- Job: closes the hatch round a servo motor that stands up through the deck of a robot's turret, keeping dust and dropped screws out of the cable space below.
- Datum: motor axis on the deck's top face; x forward, y left.
- Motor at deck level: a 100 mm square with notched corners, leaving arms 65 mm wide. It rises 47 mm above the deck and doesn't move relative to it.
- Hatch: x −66 to +56, y −53 to +72.
- Deck threads: M4 at (−73, −40), (−73, 62) and (16, 79).
- Walls rise from the deck at x = +66, and at y = −56 from x = +40 onward. An eye-bolt seat begins at y = 92.
- It must lift off over the motor for service. The motor's encoder plug, which reaches back to x = −62 above the cover, is pulled first. A shelf 53 mm above the deck, from y = −53 to the right, stops it from going straight up, so it leaves to the left.
- Load: its own weight and a careless hand. Dry shop.
- 300 a year.

The cover has to fill an off-centre hatch, follow a notched motor and stop short of two walls. All of that lies in one plane, so a flat 3 mm DC01 sheet does it, laser cut without a bend, then tumbled and powder coated.

The outline is 144 × 141 mm. It ends at x = 64 and y = −55, which leaves 2 mm and 1 mm to the walls. The opening repeats the motor's outline with a 1 mm gap all round, so the sheet drops over the motor without scraping it and little can fall past. Lifted 47 mm, the flat sheet is over the motor with 3 mm to spare under the shelf.

Alone, the gap would stop screws but not dust, as it runs for nearly 400 mm round the motor. So a self-adhesive ring of EPDM foam, 6 mm wide and 2 mm thick, goes on top along the edge of the opening, after the powder coating. It is cut in one piece, because a straight strip would buckle at the opening's twelve corners. With 3 mm stuck to the sheet, the other 3 mm closes the gap and presses on the motor. This free half is dusted with talc before the cover goes on, or its glue would stick to the motor. The ring takes up 2 of the 3 mm under the shelf, so the cover still lifts off, with 1 mm to spare.

Three 4.5 mm holes match the deck's M4 threads.

The weak place is the strip between the opening and the edge at y = −55. It is only 4 mm wide and overlaps the hatch by 2 mm. It carries only the foam, but it can be bent in handling.

The model, in CadQuery:

```python
"""Well cover."""

import math
import cadquery as cq

SHEET = 3
CLEAR = {3: 3.4, 4: 4.5, 5: 5.5, 6: 6.6, 8: 9, 10: 11, 14: 15.5, 16: 18}
HEAD = {3: 5.5, 4: 7, 5: 8.5, 6: 10, 8: 13, 10: 16, 14: 21, 16: 24}  # ISO 4762

J1_FLANGE, J1_PCD, J1_SCREW = 100, 115, 8
WELL_COVER_X, WELL_COVER_Y, WELL_GAP, WELL_SCREWS = (-80, 64), (-55, 86), 1, [(-73, -40), (-73, 62), (16, 79)]


def motor_notch(pcd, screw):
    return pcd / 2 / math.sqrt(2) - HEAD[screw] / 2 - 1.5


def motor_outline(flange, pcd, screw, thickness, gap=0):
    """The square of the frame, with its corners notched for the screws."""
    wide, narrow = flange + 2 * gap, 2 * (motor_notch(pcd, screw) + gap)
    return (
        cq.Workplane("XY")
        .rect(wide, narrow)
        .extrude(thickness)
        .union(cq.Workplane("XY").rect(narrow, wide).extrude(thickness))
        .edges("|Z")
        .fillet(flange / 16)
    )


# A foam ring, which is not drawn, is stuck on top along the edge of the opening and closes the gap
result = (
    cq.Workplane("XY")
    .moveTo(sum(WELL_COVER_X) / 2, sum(WELL_COVER_Y) / 2)
    .rect(WELL_COVER_X[1] - WELL_COVER_X[0], WELL_COVER_Y[1] - WELL_COVER_Y[0])
    .extrude(SHEET)
    .edges("|Z")
    .fillet(8)
    .cut(motor_outline(J1_FLANGE, J1_PCD, J1_SCREW, SHEET, WELL_GAP))
    .faces(">Z")
    .workplane(origin=(0, 0, 0))
    .pushPoints(WELL_SCREWS)
    .hole(CLEAR[4])
)
```
